The last bellows on each digit of a therapy glove needs its outer neck closed airtight and locked in the eye of a steel bracket, and with five digits that makes 25,000 closures a year. The eye is 9 mm across; the neck inside it has a 7 mm bore and a wall 1 mm thick, and runs 2.9 mm from the inner face of the bellows' end wall to the outer end of its bead. Pressure reaches 1 bar and vacuum 0.5 bar, the closure is pushed in by hand from outside, and it sits at the fingertip, where it should stand out as little as possible.

A plug wider than the bore does both jobs. Its 7.4 mm shank squeezes the neck's wall from 1 to 0.8 mm against the steel, which seals without glue.

At 1 bar the air pushes outward with 0.1 MPa × 43 mm² = 4.3 N. A 7.8 mm lip behind the bellows' end wall holds that, and a second lip outside the bead holds against vacuum. The leading end tapers to 6.9 mm, so it enters the 7 mm bore before it has to stretch it.

The cap is only 4.7 mm long and stands 0.9 mm beyond the bead. It is injection moulded in LDPE, which gives as the lip goes through. A hollow from the inner side leaves a 1.2 mm end wall and keeps the sides near that thickness, so the sealing face doesn't sink.

CAD program (build123d, mm):

```python
"""End cap."""

from functools import cache
from build123d import *

BELLOWS_WALL = 0.6
BEAD_L = 1.3
SHANK_D, ROOT_R, LIP_R = 7.4, 0.3, 0.15  # the seal: between shank and eye the neck's wall is squeezed from 1 to 0.8
LIP_D, LIP_LAND, LIP_L, LEAD_D = 7.8, 0.3, 0.9, 6.9  # a lip with a taper at each end: the cap goes into the wetted neck from outside, hollow end first, and is caught both ways
COLLAR_T = BEAD_L + LIP_L
SHEET = 1


def collar_rim():
    """The cap's outline, as (radius, z) from the bracket's outer face, with z pointing out of the bellows: a shank between two lips."""
    lip = lambda z, way: [(SHANK_D / 2, z), (LIP_D / 2, z), (LIP_D / 2, z + way * LIP_LAND), (LEAD_D / 2, z + way * LIP_L)]
    return [*reversed(lip(-SHEET - BELLOWS_WALL, -1)), *lip(BEAD_L, 1)]


def collar_recess():
    """The outline of the hollow that keeps the cap's walls even, from its floor to its mouth."""
    return [(LEAD_D / 2 - 1.1, COLLAR_T - 1.2), (LEAD_D / 2 - 0.9, collar_rim()[0][1])]


def shank_corners():
    return [(radius, z) for radius, z in collar_rim() if radius == SHANK_D / 2]


def nearest(sketch, *spots):
    return [sketch.vertices().sort_by_distance((*spot, 0))[0] for spot in spots]


@cache
def make_end_cap():
    with BuildPart() as part:
        with BuildSketch(Plane.XZ) as outline:
            Polygon((0, collar_recess()[0][1]), *collar_recess(), *collar_rim(), (0, COLLAR_T), align=None)
            fillet(nearest(outline, collar_recess()[0]), ROOT_R)
            fillet(nearest(outline, *shank_corners()), LIP_R)
        revolve(axis=Axis.Z)
    return part.part


result = make_end_cap()
```
